Two SFP modules sit one above the other in a cage, and the piece between them must form the inner wall of both ports, latch each module and ground its face; 200,000 are needed a year. Measured back from the mouth and out from the mid-height plane, the port faces lie 2.9 either side and 14.0 wide, each cage side has slits 1.9 x 0.55 at 13.5 and 27.1 back, 2.75 out, and the mouth has notches 1.8 high and 0.4 deep at mid-height. The cage's sides are 0.25 thick, and an EMI strap 0.08 thick lies outside them at the front slits, so the tabs there fold over both. Each module has 0.4 of play in its port and a triangular latch post, its point to the rear, 2.65 wide, 2.6 long and 0.65 high, that starts 2.5 behind the mouth and faces this piece; it must hold a 90 N pull, bear 180 N undamaged, and let go when the module's slider presses the latch back from the front.

A single strip of half-hard nickel silver, 0.4 thick, makes both decks and the nose that joins them. It is stamped in a progressive die and nickel plated. Eight tabs pass the slits and are folded over in the cage, so this strip must fold as well as spring.

Each latch tongue is 18 long and stands 0.6 into the port, more than the module's 0.4 of play. The post moves it 1.25, at about 290 MPa. Its bent lip ends behind the deck's face, so a module cannot stub on it. The triangular hole leaves 0.93 of metal a side: 180 / (2 x 0.93 x 0.4) = 242 MPa, though its corners yield locally.

Five ground springs a deck, 12 long and 1.2 wide, rise 0.62 and so touch the module wherever it lies. The tongue has no stop, so a tool can overbend it.

The part in FreeCAD (millimetres):

```python
"""Divider. The mouth is at x = L, with the rear toward x = 0; mid-height is at z = MID, and z grows downward, so the upper deck has the smaller z."""

import FreeCAD as App
import Part
from FreeCAD import Vector
from math import pi, radians, sin, tan

T = 0.25
PORT_W, PORT_H = 14.0, 8.95  # SFP cage, SFF-8432
L, W, H = 61.2, PORT_W + 2 * T, 24.2
MID, DECK = H / 2, T + PORT_H
LAP = 0.05  # play between each edge of a deck and the cage's side
RELIEF, PUNCH_R = 0.3, 0.12
LUG_W = 1.7  # lugs that locate the nose in the mouth's notches
VENT = 2.0
DECK_VENT = (44.5, 4.9)
DECK_T, DECK_R = 0.4, 0.32
DECK_W, DECK_REAR = PORT_W - 2 * LAP, 23.5
TAB_XS, TAB_W, TAB_FOLD, TAB_LEAD = (34.1, 47.7), 1.8, 0.9, 0.2  # each tab leaves at its deck's level and folds outward
NOTCH_W, NOTCH_DEPTH = 5.8, 1.1
TONGUE_W, TONGUE_ROOT, TONGUE_KNEE = 5.1, 41.5, 59.45
TONGUE_RISE, LIP_END, LIP_FALL = 1.9, 60.2, 45
LATCH_X, LATCH_W, LATCH_L, LATCH_R = L - 2.4, 3.5, 4.0, 0.25  # for the SFP latch post, 2.65 x 2.6 x 0.65, 2.5 behind the mouth
COMB_N, COMB_W, COMB_PITCH = 5, 1.2, 1.6  # ground springs under the module
COMB_ROOT, COMB_KNEE, COMB_RISE, COMB_FALL = 37.0, 25.0, 3, 35
STRAP_T = 0.08
STRAP_PLAY = 0.02


def outline(*corners):
    """A face through corners (u, v) or (u, v, radius)."""
    points = [Vector(*c[:2]) for c in corners]
    bends = []
    for before, point, after, corner in zip(points[-1:] + points, points, points[1:] + points[:1], corners):
        r = sum(corner[2:])
        a, b = (before - point).normalize(), (after - point).normalize()
        half = a.getAngle(b) / 2
        middle = point + (a + b).normalize() * (r / sin(half) - r)
        bends.append((r, point + a * (r / tan(half)), middle, point + b * (r / tan(half))))
    edges = []
    for (r, start, middle, end), following in zip(bends, bends[1:] + bends[:1]):
        if r:
            edges.append(Part.Arc(start, middle, end).toShape())
        edges.append(Part.LineSegment(end, following[1]).toShape())
    return Part.Face(Part.Wire(edges))


def span(u0, u1, v0, v1, r):
    return outline((u0, v0, r), (u1, v0, r), (u1, v1, r), (u0, v1, r))


def bent(t, *corners):
    """The section of a sheet along its centre line; each bend is (u, v, inside radius)."""
    points = [Vector(*c[:2]) for c in corners]
    normals = [Vector(a.y - b.y, b.x - a.x, 0).normalize() for a, b in zip(points, points[1:])]
    left, right = [], []
    for point, corner, n, m in zip(points, corners, [normals[0], *normals], [*normals, normals[-1]]):
        shift, turn = (n + m) * (t / 2 / (1 + n.dot(m))), n.cross(m).z
        left.append((point.x + shift.x, point.y + shift.y, *[r + t * (turn < 0) for r in corner[2:]]))
        right.append((point.x - shift.x, point.y - shift.y, *[r + t * (turn > 0) for r in corner[2:]]))
    return outline(*left, *reversed(right))


def strip(section, width):
    """A section in x and z, extruded to a width centred on y = 0."""
    upright = section.rotated(Vector(0, 0, 0), Vector(1, 0, 0), 90)
    return upright.translated(Vector(0, -width / 2, 0)).extrude(Vector(0, width, 0))


def leaf(root, knee, end, rise, fall):
    """The section of a spring cut from the upper deck: it rises into the port from root to knee, and falls to its end."""
    z, start = DECK + DECK_T / 2, root + (RELIEF if end < root else -RELIEF)
    crest = z - abs(knee - root) * tan(radians(rise))
    return bent(DECK_T, (start, z), (root, z, DECK_R), (knee, crest, DECK_R), (end, crest + abs(end - knee) * tan(radians(fall))))


def tab(under, folded):
    """A tab of the upper deck, folded over the shell and what lies under it; its corners lead it into the slit."""
    y, z = W / 2 + STRAP_PLAY + under + DECK_T / 2, DECK + DECK_T / 2
    path = [(y, z, DECK_R), (y, z - TAB_FOLD)] if folded else [(y + TAB_FOLD - (2 - pi / 2) * (DECK_R + DECK_T / 2), z)]
    section = bent(DECK_T, (DECK_W / 2 - T, z), *path).rotated(Vector(0, 0, 0), Vector(1, 1, 1), 120)
    side = section.translated(Vector(-TAB_W / 2, 0, 0)).extrude(Vector(TAB_W, 0, 0))
    tips = [Vector(s * TAB_W / 2, *path[-1]) for s in (-1, 1)]
    corners = [min(side.Edges, key=lambda e: e.CenterOfMass.distanceToPoint(tip)) for tip in tips]
    side = side.makeChamfer(TAB_LEAD, corners)
    return side.fuse(side.mirror(Vector(0, 0, 0), Vector(0, 1, 0)))


folded = True

z, comb = DECK + DECK_T / 2, (COMB_N + 1) * COMB_PITCH - COMB_W

# upper deck, and half of the nose
divider = strip(bent(DECK_T, (DECK_REAR, z), (L - DECK_T / 2, z, DECK_R), (L - DECK_T / 2, MID)), DECK_W)

# lugs in the notches of the shell's mouth
lugs = Part.makeBox(DECK_T, W + 2 * STRAP_T, LUG_W / 2, Vector(L - DECK_T, -W / 2 - STRAP_T, MID - LUG_W / 2))
divider = divider.fuse(lugs)

# room for the springs, and vents
for room in (
    span(TONGUE_ROOT - RELIEF, L + T, -NOTCH_W / 2, NOTCH_W / 2, PUNCH_R),
    span(DECK_REAR - T, COMB_ROOT + RELIEF, -comb / 2, comb / 2, PUNCH_R),
):
    divider = divider.cut(room.translated(Vector(0, 0, DECK)).extrude(Vector(0, 0, NOTCH_DEPTH)))
for s in (-1, 1):
    vent = Part.makeCylinder(VENT / 2, NOTCH_DEPTH, Vector(DECK_VENT[0], s * DECK_VENT[1], DECK))
    divider = divider.cut(vent)

# latch tongue
tongue = strip(leaf(TONGUE_ROOT, TONGUE_KNEE, LIP_END, TONGUE_RISE, LIP_FALL), TONGUE_W)
latch_x = LATCH_X - TONGUE_ROOT
latch = outline(
    (latch_x, -LATCH_W / 2, LATCH_R),
    (latch_x, LATCH_W / 2, LATCH_R),
    (latch_x - LATCH_L, 0, LATCH_R),
)
latch = latch.translated(Vector(0, 0, -DECK_T)).extrude(Vector(0, 0, 2 * DECK_T))
latch = latch.rotated(Vector(0, 0, 0), Vector(0, 1, 0), TONGUE_RISE).translated(Vector(TONGUE_ROOT, 0, z))
divider = divider.fuse(tongue).cut(latch)

# ground springs
spring = strip(leaf(COMB_ROOT, COMB_KNEE, DECK_REAR + RELIEF, COMB_RISE, COMB_FALL), COMB_W)
for k in range(COMB_N):
    divider = divider.fuse(spring.translated(Vector(0, (k - (COMB_N - 1) / 2) * COMB_PITCH, 0)))

for x, under in zip(TAB_XS, (0, STRAP_T)):  # the front ones lie on the straps
    divider = divider.fuse(tab(under, folded).translated(Vector(x, 0, 0)))

result = divider.fuse(divider.mirror(Vector(0, 0, MID), Vector(0, 0, 1))).removeSplitter()
Part.show(result)
```
